Two plain round steel posts, 52 mm in diameter, pass through 59 mm holes in the flat top of a steriliser's cabinet. Each gap needs a seal that keeps spilt water out of the cabinet, 4,000 a year in all. The post may stand up to 3.5 mm off the hole's centre, and it rises about 0.75 mm whenever the vessel heats up; it then runs near 80 °C.

The seal is pushed on from the post's lower end before the post is fitted, and must stay put without glue. The nearest neighbour is the rim of a rubber plug in the cabinet top beside one post; it stands 1 mm high and leaves the seal 35 mm of radius round the hole's centre. On one post a sleeve of 59.5 mm diameter ends 4 mm above the cabinet top, and may touch the seal.

The seal has to grip the post yet follow the cabinet top, so it is a collar with a sloping skirt, compression moulded in silicone, which stands 80 °C and stretches over the post.

The bore is 50.8 mm, 1.2 mm under the post, and that stretch holds it. The free lip hangs 1.2 mm below the sheet's plane. After the post rises 0.75 mm, 0.45 mm of press is left.

The lip's flat runs from 33 to 34 mm radius. The hole's edge is at 29.5 mm, so even a post 3.5 mm off centre keeps most of the flat on metal. The outside diameter of 68 mm leaves 1 mm to the plug's rim, and about 0.5 mm once the post has stretched the seal. That is too little: a post 3.5 mm off centre toward the plug puts the lip about 3 mm onto the rim, which lifts it off the sheet and can let water in. A smaller lip is no cure: it must reach past 33 mm to cover the hole when the post stands 3.5 mm off the other way, and the plug leaves it only 31.5 mm. So the cabinet top's designer is asked to move the plug's hole 8 mm along the cabinet's front, away from the post, before the top is cut; that takes it 4.5 mm farther off and leaves 1.5 mm at the worst. The seal is drawn for the hole in that place. The collar ends 4 mm up, level with the sleeve. The lip ends in a 1 mm flat instead of a feather edge, so that it fills in the mould and doesn't tear.

The part in build123d (millimetres):

```python
"""Post seal."""

from build123d import *

SKIRT_W = 8
SKIRT_H = 4
SKIRT_GRIP, SKIRT_PRESS = 0.6, 1.2  # the lips stay on the deck when the hot vessel grows upward
POST_D = 52


def turned(*points):
    """A solid of revolution about z through (r, z) corners; a third number rounds that corner."""
    with BuildPart() as part:
        with BuildSketch(Plane.XZ) as section:
            Polygon(*[p[:2] for p in points], align=None)
            for r, z, radius in (p for p in points if len(p) == 3):
                fillet(section.vertices().sort_by_distance((r, z))[0], radius)
        revolve(axis=Axis.Z)
    return part.part


d = POST_D

r, grip = d / 2, d / 2 - SKIRT_GRIP

result = turned((grip, 1), (r + 3, 1), (r + SKIRT_W - 1, -SKIRT_PRESS), (r + SKIRT_W, -SKIRT_PRESS), (r + SKIRT_W, 0.7), (r + 3, SKIRT_H - 1), (r + 2.5, SKIRT_H), (grip, SKIRT_H))
```
